Each end of a robot's cast arm has a hub with openings in its face, which need a removable lid. Positions count from the hub's axis; +x points to the arm's middle.
- Cover a round well, Ø100, and a curved window between radii 55 and 83. The window spans 79° at one hub and 45° at the other, centred at 195°.
- M3 threads, 6 mm deep, at radius 61, ±45°, and at radius 72, ±120°.
- An 8 mm gauge hole stays open: at x = +82.5 on one hub, at x = -93 on the other.
- The lid must lie flush with the arm's face, screws included. The hub's solid metal ends at radius 80 on the +x side.
- At one hub it faces down and carries a loose pack of about 0.1 kg.
- Users open it to reset the arm's range. 1,000 a year.

One lid for both hubs halves the variety, so its outline must satisfy both. Toward the arm's middle it is round, radius 70: well over the Ø100 opening, and 8.5 mm short of the gauge hole. Toward the arm's end the window needs more than 83 and the other gauge hole starts at 89, so the edge runs at 87. The sides stay 70 from the axis, and the two corners are rounded by 20, which still covers the window's corners.

The load is only a pack's weight, so flushness sets the thickness. A countersink Ø6.8 for M3 goes 1.7 mm deep. In 3.04 mm sheet that leaves 1.3 mm of straight hole under the head.

I use 5052 aluminium, laser cut, drilled, countersunk and painted like the arm. It doesn't rust where users scratch it, and a flat blank needs no tool.

The model, in build123d:

```python
"""Hub cap."""

import math
from typing import NamedTuple
from build123d import *

PITCH = {3: 0.5, 4: 0.7, 5: 0.8, 6: 1, 8: 1.25}
TAP_DRILL = {3: 2.5, 4: 3.3, 5: 4.2, 6: 5}
CLEAR = {3: 3.4, 4: 4.5, 5: 5.5, 6: 6.6, 8: 9}


def ring(count, d, start=0, x=0):
    return polar(d, [start + 360 * k / count for k in range(count)], x)


def polar(d, angles, x=0):
    return [(x + d / 2 * math.cos(math.radians(a)), d / 2 * math.sin(math.radians(a))) for a in angles]


def both(points):
    """The points and their twins across y = 0."""
    return [(x, side * y) for x, y in points for side in (1, -1)]


CAP_T = 3.04
CAP_SCREWS = ring(4, 122, 45)
HUB_CAP_R = (70, 87, 20)  # toward the arm's middle, toward its end, and at the corners
HUB_CAP_SCREWS = both(polar(122, [45]) + polar(144, [120]))


def half_section(points):
    """A sketch to revolve about z, from (radius, height) corners."""
    return Face(Wire.make_polygon([(r, 0, z) for r, z in points]))


def turned(points):
    return Solid.revolve(half_section(points), 360, Axis.Z)


class Holes(NamedTuple):
    """Like holes in one face. kind: drill, ream, bore or tap; sink: a counterbore's diameter and depth, or a countersink's diameter."""
    name: str
    face: Plane
    points: list
    kind: str
    d: float
    depth: float
    through: bool = True
    sink: tuple = ()

    @property
    def places(self):
        return [self.face.location * Pos(*p) for p in self.points]

    @property
    def drill(self):
        return TAP_DRILL[self.d] if self.kind == "tap" else self.d - 0.2 * (self.kind == "ream")

    @property
    def drill_depth(self):
        return self.depth + (0 if self.through else 2.5 * PITCH[self.d] if self.kind == "tap" else 1)


def from_above(name, z, points, *how, **more):
    return Holes(name, Plane.XY.offset(z), points, *how, **more)


def drill(*groups):
    """Cuts the holes in the part that is being built."""
    for h in groups:
        r, depth = h.d / 2, h.depth + 0.01 * h.through
        mouth = [(r, 0.01)] if not h.sink else [(h.sink[0] / 2, 0.01), (h.sink[0] / 2, 0),
                                                (r, r - h.sink[0] / 2)] if len(h.sink) == 1 else [
            (h.sink[0] / 2, 0.01), (h.sink[0] / 2, -h.sink[1]), (r, -h.sink[1])]
        floor = [(0, -depth)] if h.through else [(h.drill / 2, -depth)] * (h.drill < h.d) + [(h.drill / 2, -h.drill_depth),
                (0, -h.drill_depth - 0.3 * h.drill)]
        tool = turned([(0, 0.01), *mouth, (r, -depth), *floor])
        add([tool.moved(place) for place in h.places], mode=Mode.SUBTRACT)


def hub_cap_outline(grow=0.0):
    side, end, corner = [r + grow for r in HUB_CAP_R]
    with BuildSketch() as cap:
        Rectangle(2 * end, 2 * side, align=(Align.MAX, Align.CENTER))
        Circle(end, mode=Mode.INTERSECT)
        fillet(cap.vertices().filter_by(lambda v: v.X < -1 and abs(v.Y) > 1), corner)
        Circle(side)
    return cap.face()


CAP_HOLES, HUB_CAP_HOLES = [from_above("screws", CAP_T, screws, "drill", CLEAR[3], CAP_T, sink=(6.8,)) for screws in (CAP_SCREWS, HUB_CAP_SCREWS)]
blank = hub_cap_outline()
holes = HUB_CAP_HOLES

with BuildPart() as cap:
    extrude(blank, CAP_T)
    drill(holes)

result = cap.part
```
